- Hard insert that fastens a moulded rubber fingertip to a prosthetic finger. The rubber must not peel off, and the fingertip must come off with one screw.
- Datum: outer joint of the finger, y to the back, z to the tip. On the little finger, everything below lies 4 mm nearer the joint.
- Finger side: a groove 5.3 mm wide with its floor at y = 3.8, from z = 16.35 to a step at z = 38, with a 6.7 mm round pocket at z = 20. An M2 screw comes through the floor there and reaches y = -0.3.
- The screw needs a knurled insert, 3 mm across and 4 mm long.
- Rubber side: the rubber starts at y = 0, is 4.2 to 4.7 mm deep and 13 to 15 mm wide, and caps the finger from z = 38 to 48.7.
- Load: 50 N on the fingertip in a rare pull.
- Made 400 times a year.

The core needs undercuts that hold rubber, in small numbers, so it is printed in PA12 powder.

Its keel is 5 mm wide and fills the groove with 0.15 mm to spare on each side. The top seats on the groove's floor at y = 3.8, so the screw clamps nylon on nylon and the rubber is not squeezed. A 6.4 mm boss leaves 1.85 mm of wall round the insert's 2.7 mm hole. That hole is 4.8 mm deep, which gives melted nylon somewhere to go. It is 0.3 mm narrower than the insert, which gives the knurl 0.15 mm of nylon all round. In a hole as wide as the insert, the knurl would have nothing to bite into and the fingertip could slip off with the screw still in place.

At the foot of the keel is a flange 9 mm wide and 1.2 mm thick. Rubber closes round it on both faces, so a pull has to tear the rubber, not a bond.

The keel runs on to z = 43, inside the cap. A 2.4 mm cross hole in this nose fills with rubber and holds the tip.

CAD program (CadQuery, mm):

```python
"""Finger core."""

import cadquery as cq

FINGER_PAD = dict(y=0, z0=14.5, z1=38, end=43, screw=20)
KEEL_W = 5
KEEL_TOP = 3.8
KEEL_FOOT = -2
KEEL_BOSS = 6.4
KEEL_HOLE = 2.4
BARB_W, BARB_T, CORE_COVER, PAD_INSERT = 9, 1.2, 2, (3, 4)  # its flange is buried in the rubber


def across(y, z=0):
    """The plane at that y in which a sketch has x and z; its normal is -y."""
    return cq.Workplane("XZ", origin=(0, y, z))


def oblong(y, width, z0, z1, depth, radius):
    """A plate from y down to y - depth, with its four corners rounded."""
    return across(y, (z0 + z1) / 2).rect(width, z1 - z0).extrude(depth).edges("|Y").fillet(radius)


pad = FINGER_PAD
top = pad["y"] + KEEL_TOP
foot = pad["y"] + KEEL_FOOT

keel = oblong(top, KEEL_W, pad["z0"] + CORE_COVER, pad["end"], KEEL_TOP - KEEL_FOOT, 1)
boss = across(top, pad["screw"]).circle(KEEL_BOSS / 2).extrude(KEEL_TOP - KEEL_FOOT)
barb = oblong(foot + BARB_T, BARB_W, pad["z0"] + CORE_COVER, pad["end"] - CORE_COVER, BARB_T, 2)

cross_hole = (
    cq.Workplane("YZ", origin=(-KEEL_W, (top + foot) / 2 + 0.4, (pad["z1"] + pad["end"]) / 2))
    .circle(KEEL_HOLE / 2)
    .extrude(2 * KEEL_W)
)
# narrower than the insert, so that its knurl melts into the nylon
insert_hole = across(top, pad["screw"]).circle((PAD_INSERT[0] - 0.3) / 2).extrude(PAD_INSERT[1] + 0.8)

result = keel.union(boss).union(barb).cut(cross_hole).cut(insert_hole)
```
